Design a piston for a 20 mm air cylinder with 90 mm stroke, in as little length as possible.

It carries a double-acting seal 20 x 14 x 2.2, a split guide ring 20 x 16 x 4 as far back as it will go, and a ring magnet 13 x 9 x 2. A separate holder closes the magnet in from behind: flange 17 mm, plug 13.17 x 1.1 mm, then an 8.8 mm boss ending 3.3 mm from the flange. A 9.97 mm rod, with an O-ring on its 8.5 mm tail, joins in front. One M5 screw clamps all three with 4,000 N.

The caps are 103.5 mm apart and their spigots take 2.5 mm. Bumpers need at least 1.3 mm of squeeze at each end. The front bumper stands 0.35 mm proud in a 17.6 mm recess and takes 1,250 N. The guide ring may see 831 N sideways. We need 1,500 a year.

Length left for the full diameter is 103.5 - 90 - 2.5 - 2.6 = 8.4 mm. In a row, ring, seal, magnet and rod socket would not fit, so they nest: the ring's seat surrounds the magnet's pocket, and the seal's groove surrounds the rod's socket. The rim comes to 8.3 mm.

A hub 17 mm wide and 1 mm long enters the front recess and meets the bumper, which leaves 1.35 mm of squeeze.

The magnet's pocket is 13.2 mm wide and 3.2 mm deep. The holder's boss bears on its floor and leaves its flange 0.1 mm off the guide ring, which stays free. The rod's socket is 3.7 mm deep, with a lead-in for the O-ring. Between the two lie 2.4 mm of metal. The rod's tail presses there on about 28 mm², or 144 MPa, which 6061-T6 carries.

All faces are round, so it is turned from bar, with socket, groove and ring seat in one chucking, then passivated.

CAD program (FreeCAD, mm):

```python
"""Piston. The rear end lies on z = 0. The guide ring's seat is round the magnet's pocket, the seal's groove round the rod's socket."""

import math
import FreeCAD as App
import Part
from FreeCAD import Vector

BREAK = 0.2  # chamfer of outlines, hole mouths and thin lands
TAN_LEAD = math.tan(math.radians(30))  # slope of the lead-ins that seals and bushes pass
M5 = (5, 0.8, 4.2, 5.5)
ROD_D = 10
PISTON_D = 19.5
LAND, FRONT_LAND = 0.8, 1
HUB_D, HUB_L = 17, 1  # the piston's hub and the holder's flange land on the bumpers and enter the spigots
SEAL_GROOVE_D, SEAL_GROOVE_W = 14, 2.5
RING_SEAT_D = 16
RING_W = 4
RING_PLAY = 0.1
ROD_SOCKET_DEPTH, ROD_SOCKET_LEAD = 3.7, 0.8
MAGNET_D = 13
MAGNET_T = 2
MAGNET_PLAY = 0.2
PLUG_L = 1.1  # centres the holder in the magnet's pocket
POCKET_D = MAGNET_D + MAGNET_PLAY
BOSS_L = MAGNET_T + MAGNET_PLAY
POCKET_DEPTH = PLUG_L + BOSS_L - RING_PLAY
RIM_L = RING_W + LAND + SEAL_GROOVE_W + FRONT_LAND
PISTON_L = RIM_L + HUB_L


def half_section(points):
    """The sketch of a round piece from its (radius, height) corners."""
    corners = [Vector(x, 0, z) for x, z in points]
    return Part.Face(Part.makePolygon(corners + corners[:1]))


r, seat, groove, hub = PISTON_D / 2, RING_SEAT_D / 2, SEAL_GROOVE_D / 2, HUB_D / 2
rod, bore, pocket = ROD_D / 2, M5[3] / 2, POCKET_D / 2
outside = [(seat - BREAK, 0), (seat, BREAK), (seat, RING_W), (r, RING_W), (r, RING_W + LAND), (groove, RING_W + LAND),
           (groove, RIM_L - FRONT_LAND), (r, RIM_L - FRONT_LAND), (r, RIM_L - BREAK), (r - BREAK, RIM_L), (hub, RIM_L), (hub, PISTON_L - BREAK),
           (hub - BREAK, PISTON_L)]
inside = [(rod + ROD_SOCKET_LEAD * TAN_LEAD, PISTON_L), (rod, PISTON_L - ROD_SOCKET_LEAD), (rod, PISTON_L - ROD_SOCKET_DEPTH),
          (bore, PISTON_L - ROD_SOCKET_DEPTH), (bore, POCKET_DEPTH), (pocket, POCKET_DEPTH), (pocket, BREAK), (pocket + BREAK, 0)]
piston = half_section(outside + inside).revolve(Vector(0, 0, 0), Vector(0, 0, 1), 360)

result = piston
Part.show(result)
```
